Beside the sitter's head, a massage chair carries a pod on each side, held by three 16 mm posts that must be tied to a curved track rail, a channel of S235 with 2 mm walls. From the track's centre, as radius and angle below level, the rail's front edge lies at 875 mm, the posts at 820 mm/12.2°, 838/16.9° and 775/15.6°, a 12 mm standoff at 850/22°, two M6 screws of a tie hoop at 805 and 865/19.3°, a valve bank's two M4 screws 104 mm apart about 842/27°, and a 16 mm passage for leads at 832/14.5°. An air cell pushes the pod outward, square to the rail's side, with 1,100 N at 233 mm in front of the rail's edge; 6,000 a year.

All interfaces lie in one plane, so a flat plate welded to the rail is enough. It is S235, cut by laser and powder coated with the frame.

Its rear edge follows the rail's 875 mm radius from 9° to 33°, which gives a weld 366 mm long. The tie hoop, 30 mm wide, lies flat across this seam, so the bead is ground flush under it. The front edge runs straight from 762 to 818 mm radius and leaves about 3 mm beside the foremost post for its weld.

The plate is 6 mm thick, so an M6 thread has one diameter of grip and needs no nut. If the tie hoop took nothing, the cell would bend the plate at the weld with 1,100 × 233 / (366 × 6² / 6) = 117 MPa, spread over its length. But the load comes in by the posts: spread at 45° from the foremost one, 100 mm away, it reaches 16 + 2 × 100 = 216 mm of the weld and makes 198 MPa; S235 yields at 235. The rail would give way first: even over the whole weld the cell asks 1,100 × 233 / 366 = 700 N mm per mm, and the two 2 mm walls that meet there yield right through at 2 × 235 × 2² / 4 = 470. So the air cell must not be filled until the hoop is screwed on.

Hoop and valve holes are tapped after cutting. A 22 mm port takes a grommet with a 16 mm bore.

The part in FreeCAD (millimetres):

```python
"""Pod bracket."""

import FreeCAD as App
import Part
from FreeCAD import Vector
from math import cos, radians, sin

SIDES = (-1, 1)


def polar(centre, radius, angle):
    return centre[0] + radius * cos(radians(angle)), centre[1] - radius * sin(radians(angle))


def step(start, angle, along, up=0):
    return polar(polar(start, along, angle), up, angle - 90)


ARC, RAIL_R = (507, 1121), 900
RAIL = (50, 45, 2)
POD_HOOP_ANGLE = 19.3
POD_HOOP_SCREWS = (805, 865)
POD = (1141, 913)
POD_PORT = 172
BRACKET_PORT_D = 22
BRACKET_T = 6
BRACKET_R = (762, 818)
BRACKET_ENDS = (9, 33)
VALVE_R = 842
VALVE_ANGLE = 27
VALVE_PITCH = 104


def pierced(face, holes):
    """A flat with round holes (x, y, d)."""
    discs = [Part.Face(Part.Wire(Part.makeCircle(d / 2, Vector(x, y, 0)))) for x, y, d in holes]
    return face.cut(discs).Faces[0]


VALVE_SCREWS = [step(polar((0, 0), VALVE_R, VALVE_ANGLE), VALVE_ANGLE, 0, side * VALVE_PITCH / 2) for side in SIDES]


def make_pod_bracket():
    front, (top, low) = RAIL_R - RAIL[0] / 2, BRACKET_ENDS
    start, middle, end = [Vector(*polar((0, 0), front, a), 0) for a in (low, (top + low) / 2, top)]
    corners = [Vector(*polar((0, 0), r, a), 0) for r, a in zip(BRACKET_R, BRACKET_ENDS)]
    edge = Part.Arc(start, middle, end).toShape()
    back = Part.makePolygon([end, *corners, start])
    flat = Part.Face(Part.Wire([edge] + back.Edges))

    holes = [(*at, 4) for at in VALVE_SCREWS] + [(*polar((0, 0), r, POD_HOOP_ANGLE), 6) for r in POD_HOOP_SCREWS]
    holes.append((POD[0] + POD_PORT - ARC[0], POD[1] - ARC[1], BRACKET_PORT_D))
    bracket = pierced(flat, holes).extrude(Vector(0, 0, BRACKET_T))

    half = Vector(0, 0, BRACKET_T / 2)
    upright = [e for e in bracket.Edges if any(e.CenterOfMass.distanceToPoint(c + half) < 0.01 for c in corners)]
    return bracket.makeFillet(12, upright)


result = make_pod_bracket()
Part.show(result)
```
